A breaker pole should switch itself off when overloaded. This part carries the pole's current, warms up and pushes a trip lever down. Sizes in mm: x forward from the rail's face, y up from its centre.
- Its rear joins a copper strip's underside at y 20.4, x 13 to 24.
- A housing slot at x 15 to 16.3, 9.2 wide, holds both; it leaves 1.1 of height for this part.
- The current leaves through a braid on the underside at x 46.
- The trip lever's edge is at about x 61, from 1.2 to 7 left of the middle. Cold, it lies 1.5 below, then needs a push of 1.5.
- It should trip at 170 °C as built; a set screw then lowers that to 145 °C. It must not trip at the 120 °C expected at 60 A.
- Front wall from x 64.7.
- 40,000 a year.

The strip must move 3 mm at the lever between 20 and 170 °C: 1.5 mm of gap and 1.5 mm of push. That asks for 3 / 150 = 0.02 mm a kelvin, which a copper-cored bimetal 1 mm thick gives at this length.

- After setting, 0.02 × 125 = 2.5 mm trips it at 145 °C. At 120 °C it has moved 0.02 × 100 = 2.0 mm, still 0.5 mm short.
- It is 49.5 mm long and ends at x 63, 2 mm past the lever's edge and 1.7 mm short of the front wall.
- The width of 9 mm fits the 9.2 mm slot and overlaps the lever's edge by 3.3 mm.
- The copper core keeps the loss low. Between strip and braid the resistance is 0.11 × 0.022 / 9 = 0.27 mΩ, so 60 A give about 1 W.
- A plain rectangle is enough, as both joints are on flat faces. It is blanked lengthwise from strip.
- The side that expands more must face up, away from the lever. The rectangle also fits upside down, and would then bend up and never trip the pole, so the strip is ordered with that side marked.

CAD program (OpenSCAD, mm):

```openscad
// Bimetal, lying flat: x runs forward from its rear end, y across the pole, z up from its underside.
// The origin here is the brief's x 13.5, y 19.4, and z here is the brief's y.

$fn = 96;

BIMETAL = [49.5, 9, 1];
r = 0.5;

// A rectangular plate with rounded corners, from z0 to z1.
module pad(x0, y0, x1, y1, z0, z1, r = 0) {
    translate([x0, y0, z0])
        linear_extrude(z1 - z0)
            offset(r) offset(delta = -r)
                square([x1 - x0, y1 - y0]);
}

length = BIMETAL[0];
width = BIMETAL[1];
t = BIMETAL[2];

pad(0, -width / 2, length, width / 2, 0, t, r = r);
```
